This piece stands on the porch floor and carries the right half of a gliding chair. Measure y rearward from the middle of the base and z up from the floor.

Two 8 mm pivot bolts pass through it at y = -291 and y = 253, both at z = 205. Each takes up to 910 N from a swinging link, acting 19 mm outside the outer face. Two cross rails, 38 thick and 136 high, butt against the inner face at y = ±191, centred at z = 119. A trim board, 296 × 70, sits on the outer face at y = 0, z = 117, and may show no fixings.

The chair's underside comes down to z = 253. Its posts pass 38 mm outside the outer face. With the sitter leaning back, the weight falls at y = 233, and it may arrive with a swing.

Outdoors all year, on floors that aren't perfectly flat. 400 a year.

The piece has to spread two pivot loads to the floor and stop the chair going over backwards. I rout it from 38 mm HDPE board, which needs no upkeep, and cut the pivot holes in the same set-up as the outline so that their spacing holds.

The top is at 235. That leaves 30 mm of board above each pivot centre and 18 mm under the chair. The 8.1 mm holes bear 910 / (8 × 38) = 3 MPa on average and several times that at the mouth, which needs a test.

The rear foot runs out to y = 390, 157 mm behind the leaning sitter's weight; the front one ends at -330. Between the feet the underside arches up 48 mm, so the board stands on its two ends and doesn't rock on a high spot.

Each cross rail gets three countersunk holes for 5 × 70 screws from outside. Three more, from inside, hold the trim board. Both outlines are rounded by 3 mm.

The model, in CadQuery:

```python
"""Right base side."""

import math

import cadquery as cq

THICK = 38
EDGE_R = 3
BASE_L, BASE_H, HEAD_Y, HEAD_R, WAIST_ANGLE = 660, 235, 291, 43, 16
FOOT_L, ARCH_H, ARCH_FLAT = 141, 48, 160
REAR_FOOT_OUT = 60  # the rear feet reach further than the front ones, so that a sitter who leans back doesn't tip it
CROSS_Y = 191
CROSS_Z = 119
CROSS_SCREW_PITCH = 47
BATTEN_Z = 117
BATTEN_SCREW_AT, BATTEN_SINK = ((-100, 18), (0, -18), (100, 18)), 4  # from its middle; the heads lie deep, for a longer bite
PIVOT_Z = 205
FRONT_PIVOT_Y = -HEAD_Y
REAR_PIVOT_Y = 253
PIVOT_HOLE = 8.1
SHORT_SCREW = (5, 50)
LONG_SCREW = (5, 70)
SCREW_PLAY = 0.5
CROSS_SCREWS = [(y, CROSS_Z + k * CROSS_SCREW_PITCH) for y in (-CROSS_Y, CROSS_Y) for k in (-1, 0, 1)]
BATTEN_SCREWS = [(y, BATTEN_Z + z) for y, z in BATTEN_SCREW_AT]


def on_head(way, angle):
    """Point on the round of the front (-1) or rear (1) head, at an angle above the horizontal."""
    a = math.radians(angle)
    return way * (HEAD_Y + HEAD_R * math.cos(a)), BASE_H - HEAD_R + HEAD_R * math.sin(a)


def arc_middle(start, angle, end):
    """Middle of the arc that leaves start at the given angle and runs to end."""
    dy, dz = end[0] - start[0], end[1] - start[1]
    a = math.radians(angle)
    half = (math.atan2(dz, dy) - a) / 2
    reach = math.hypot(dy, dz) / (2 * math.cos(half))
    return start[0] + reach * math.cos(a + half), start[1] + reach * math.sin(a + half)


front_waist = on_head(-1, -WAIST_ANGLE)
front_toe = (-BASE_L / 2, 0)
rear_heel = (BASE_L / 2 - FOOT_L, 0)
rear_arch = (ARCH_FLAT / 2, ARCH_H)

side = (
    cq.Workplane("YZ")
    .moveTo(-HEAD_Y, BASE_H)
    .lineTo(HEAD_Y, BASE_H)
    .threePointArc(on_head(1, 45), on_head(1, 0))
    .tangentArcPoint((BASE_L / 2 + REAR_FOOT_OUT, 0), relative=False)
    .lineTo(*rear_heel)
    .threePointArc(arc_middle(rear_arch, 0, rear_heel), rear_arch)
    .lineTo(-ARCH_FLAT / 2, ARCH_H)
    .tangentArcPoint((-(BASE_L / 2 - FOOT_L), 0), relative=False)
    .lineTo(*front_toe)
    .threePointArc(arc_middle(front_waist, WAIST_ANGLE - 90, front_toe), front_waist)
    .threePointArc(on_head(-1, (90 - WAIST_ANGLE) / 2), (-HEAD_Y, BASE_H))
    .close()
    .extrude(THICK / 2, both=True)
)

# Rounds the outline on both faces of the routed board.
side = side.faces("<X or >X").edges().fillet(EDGE_R)

# Pivot holes, and clearance holes with countersinks for the cross rails' screws
outer_face = cq.Workplane("YZ", origin=(THICK / 2, 0, 0))
side = (
    side.copyWorkplane(outer_face)
    .pushPoints([(y, PIVOT_Z) for y in (FRONT_PIVOT_Y, REAR_PIVOT_Y)])
    .hole(PIVOT_HOLE)
)
side = (
    side.copyWorkplane(outer_face)
    .pushPoints(CROSS_SCREWS)
    .cskHole(LONG_SCREW[0] + SCREW_PLAY, 2 * LONG_SCREW[0], 90)
)

# The batten's screws go in from the inner face
inner_face = cq.Workplane("ZY", origin=(-THICK / 2, 0, 0))
side = (
    side.copyWorkplane(inner_face)
    .pushPoints([(z, y) for y, z in BATTEN_SCREWS])
    .cskHole(SHORT_SCREW[0] + SCREW_PLAY, 2 * (SHORT_SCREW[0] + BATTEN_SINK), 90)
)

result = side
```
